Light at 850 nm must pass between dies on a circuit board and fibres that lie parallel to it, eight lanes in all. Design the optical block. Board surface z=0, fibre ends x=0, centreline y=0; mm.

The dies' active faces are at x=2.2, z=0.25. Lanes lie at y = ±0.625, ±0.875, ±1.125 and ±1.375. Chips behind the dies reach x=4.5 and y=±2.7, with wire loops to z=0.8. All of this must be covered against dust.

The fibres end in a ferrule face at z=1.9 with two 0.7 holes at y=±2.3, which must locate it. A spring clip, lowered from above, presses on the block's rear at x=6.6 with 5 N. The clip is 0.2 thick and has a window 2.2 wide, from z=1.8 to 2.6, to snap on.

Free room: y=±4.7, z up to 3.7. The block is glued down and sees 85 °C. Yearly quantity 200,000.

Light has to turn through 90° and be focused at both ends. A 45° face in the block does the turning: at an index of 1.636 the critical angle is 38°, so it reflects totally and needs no coating. Optical PEI stands 85 °C and moulds precisely, so all the optics come from one shot.

Lenslets stand 0.35 mm over the dies and 0.5 mm from the fibres. At 0.24 mm across they just fit the 0.25 mm pitch. Their hyperbolic shape makes the light parallel without spherical error. Those at the fibres sit in a recess, so the ferrule never touches them.

Two posts of 0.69 mm with tapered tips enter the ferrule's holes. A slide shapes that face, posts and lenslets together, which keeps them true to each other.

Underneath, a room 7 mm wide and up to 0.9 mm high covers dies and wires, inside 1 mm walls. At the rear, a slope spreads the clip and a barb 0.4 mm deep catches its window.

The model, in CadQuery:

```python
"""Lens block. Stands on the board at z = 0, its fibre face at x = 0. Light runs from a die through lenslet, mirror and lenslet to a fibre."""

from math import sqrt
import cadquery as cq

CORNER_R = 0.5
DRAFT = 0.5
PIN_D = 0.7
PIN_PITCH = 4.6
FIBRE_PITCH = 0.25
LENS_L = 6.6
LENS_W = 9
LENS_H = 3.2
LENS_AXIS = 1.9
LENS_WALL = 1
MIRROR_X, MIRROR_W, MIRROR_PAST, RECESS_H, WIRE_ROOM = 2.2, 3.6, 0.2, 1.2, 0.9
POST_D, POST_L, POST_TIP = PIN_D - 0.01, 1.3, 0.4
INDEX, DIE_FOCUS, FIBRE_FOCUS, APERTURE, LENSLET_H = 1.636, 0.35, 0.5, 0.24, 0.05
ARRAY = (0.3, 1, 0.15)
CARRIER = (1, 1.4, 0.1)
ARRAY_Y = 1
BARB = 0.4
BARB_W = 2
CLIP_LEAD = 0.7


def pad(x0, x1, width, z0, z1, angle=DRAFT, r=CORNER_R):
    """A drafted rectangle on the centre line."""
    plan = cq.Sketch().rect(x1 - x0, width).vertices().fillet(r).reset()
    return cq.Workplane("XY", origin=((x0 + x1) / 2, 0, z0)).placeSketch(plan).extrude(z1 - z0, taper=angle)


def lenslet(focus):
    """A hyperboloid, which makes all the light from its focus parallel; its tip is at the origin and looks along -z."""
    radius, rim = focus * (INDEX - 1), APERTURE / 2
    curve = [(r, r**2 / (radius + sqrt(radius**2 + (INDEX**2 - 1) * r**2))) for r in (rim * k / 6 for k in range(7))]
    return (
        cq.Workplane("XZ")
        .spline(curve)
        .lineTo(rim, 2 * LENSLET_H)
        .lineTo(0, 2 * LENSLET_H)
        .close()
        .revolve(360, (0, 0, 0), (0, 1, 0))
    )


die_lenslet, fibre_lenslet, die_vertex = lenslet(DIE_FOCUS), lenslet(FIBRE_FOCUS), CARRIER[2] + ARRAY[2] + DIE_FOCUS
lanes = [side * ARRAY_Y + (k - 1.5) * FIBRE_PITCH for side in (1, -1) for k in range(4)]

lens = pad(-1, LENS_L, LENS_W, LENS_AXIS, 0).union(pad(-1, LENS_L, LENS_W, LENS_AXIS, LENS_H))
lens = lens.cut(cq.Workplane("YZ").rect(2 * LENS_W, 3 * LENS_H).extrude(-2))

# Room for the dies and their wires
for x, z in ((LENS_WALL, die_vertex + LENSLET_H), (MIRROR_X + APERTURE, WIRE_ROOM)):
    lens = lens.cut(pad(x, LENS_L - LENS_WALL, LENS_W - 2 * LENS_WALL, 0, z, 3, 0.3))
for y in lanes:
    lens = lens.union(die_lenslet.translate((MIRROR_X, y, die_vertex)))

# The 45 degree face that reflects totally, and the slope that spreads the clip
floor, rear = LENS_AXIS - MIRROR_PAST, MIRROR_X + 1
lens = lens.cut(
    cq.Workplane("XZ")
    .polyline([(MIRROR_X + LENS_AXIS - LENS_H, LENS_H), (MIRROR_X + MIRROR_PAST, floor), (rear - 0.2, floor), (rear, LENS_H)])
    .close()
    .extrude(MIRROR_W / 2, both=True)
)
lens = lens.cut(
    cq.Workplane("XZ")
    .polyline([(LENS_L - CLIP_LEAD, LENS_H), (LENS_L, LENS_AXIS + 0.1), (LENS_L, LENS_H)])
    .close()
    .extrude(LENS_W, both=True)
)

# Recess with a lenslet before each fibre, and posts with tapered tips for the MT ferrule
fibre_face = cq.Workplane("YZ", origin=(0, 0, LENS_AXIS))
recess = cq.Sketch().rect(MIRROR_W, RECESS_H).vertices().fillet(0.3).reset()
lens = lens.cut(fibre_face.placeSketch(recess).extrude(FIBRE_FOCUS + LENSLET_H, taper=3))
fibre_lenslet = fibre_lenslet.rotate((0, 0, 0), (0, 1, 0), 90)
for y in lanes:
    lens = lens.union(fibre_lenslet.translate((FIBRE_FOCUS, y, LENS_AXIS)))
posts = (
    cq.Workplane("YZ", origin=(0, 0, LENS_AXIS))
    .pushPoints([(PIN_PITCH / 2, 0), (-PIN_PITCH / 2, 0)])
    .circle(POST_D / 2)
    .extrude(-POST_L)
)
lens = lens.union(posts).edges("<X").chamfer((POST_D - POST_TIP) / 2)

# Barb for the clip
barb = (
    cq.Workplane("XZ", origin=(LENS_L, 0, LENS_AXIS))
    .polyline([(-CLIP_LEAD, 0), (BARB, 0), (BARB, 0.1), (-CLIP_LEAD, LENS_H - LENS_AXIS)])
    .close()
    .extrude(BARB_W / 2, both=True)
)
result = lens.union(barb)
```
